This diagonal stiffens the side of a gantry frame, between an upright and the beam on top of it. Both are 90 mm wide.

The 45 degree turn at each end is already solved by a wedge block. The two wedges turn square faces toward each other, 1,125 mm apart, each 90 mm across the frame and 45 mm deep. Each face has two 9 mm holes square to it, on the middle of its depth, 22.5 mm either side of centre. There are 10 mm of wedge under the screw heads.

A hard stop pushes the frame's top with 450 N. The upright is 1,990 mm high and the brace meets it 880 mm below the beam, so the brace sees 450 x 1,990 / 880 x 1.41 = 1.4 kN, in pull or push. Indoor use; 60 a year.

With the angle in the wedges, the brace itself can be a straight bar with square cuts. I take a 45 x 90 extrusion in 6063-T6, which matches the wedge faces, and saw it to 1,125 mm.

Its two screw cores lie 45 mm apart, exactly behind the wedges' holes. Both ends are tapped M8, 24 mm deep. An M8 x 25 screw loses 10 mm in the wedge and keeps 15 mm of thread in the bar, nearly twice its diameter.

The section has about 1,430 mm² of metal, so 1.4 kN gives 1 MPa. In pull, each screw takes 0.7 kN. The 90 mm side lies across the frame, so that two screws side by side keep the brace from twisting.

CAD program (CadQuery, mm):

```python
"""Side brace."""

import cadquery as cq

GRID = 45
HALF = GRID / 2
LIP = 4.5
SLOT_DEPTH = 13.5
SLOT = [(7.5, 0), (5, 2.5), (5, LIP), (11, LIP), (11, 9.7), (7.2, SLOT_DEPTH)]  # half a slot with its V mouth: across, deep
EDGE = 1.5  # chamfer along a profile's corners
CORE = 6.8  # screw port, the core size of M8
CORNER_VOID = (2, 9)  # from the outer faces
SKIN = 2.5  # wall round the inner void
END_THREAD = 24

wide, high, length = 2, 1, 1125
w, h = wide * HALF, high * HALF
ports = [(-HALF, 0), (HALF, 0)]

bar = cq.Workplane("YZ").rect(2 * w, 2 * h).extrude(length).edges("|X").chamfer(EDGE)

# T-slots: two along each wide side, one along each narrow side
slot = (
    cq.Workplane("YZ")
    .polyline([(-u, d) for u, d in SLOT] + SLOT[::-1])
    .close()
    .extrude(length)
)
for y, z, angle in (
    (-HALF, -h, 0),
    (HALF, -h, 0),
    (w, 0, 90),
    (HALF, h, 180),
    (-HALF, h, 180),
    (-w, 0, -90),
):
    bar = bar.cut(slot.rotate((0, 0, 0), (1, 0, 0), angle).translate((0, y, z)))

# Corner voids
near, far = CORNER_VOID
corner_voids = (
    cq.Workplane("YZ")
    .rarray(2 * w - near - far, 2 * h - near - far, 2, 2)
    .rect(far - near, far - near)
    .extrude(length)
)
bar = bar.cut(corner_voids)

throat = [(9, h - SKIN), (9, h - 10.7), (15.5, h - 17.2)]  # the inner void, between two slots
arm = [(-u, v) for u, v in throat[::-1]] + throat
inner_void = (
    cq.Workplane("YZ")
    .polyline(arm + [(-u, -v) for u, v in arm])
    .close()
    .extrude(length)
)
bar = bar.cut(inner_void)

# Screw ports, tapped at both ends
bar = bar.cut(cq.Workplane("YZ").pushPoints(ports).circle(CORE / 2).extrude(length))
for x, depth in ((0, END_THREAD), (length, -END_THREAD)):
    bar = bar.cut(
        cq.Workplane("YZ", origin=(x, 0, 0)).pushPoints(ports).circle(8 / 2).extrude(depth)
    )

result = bar
```
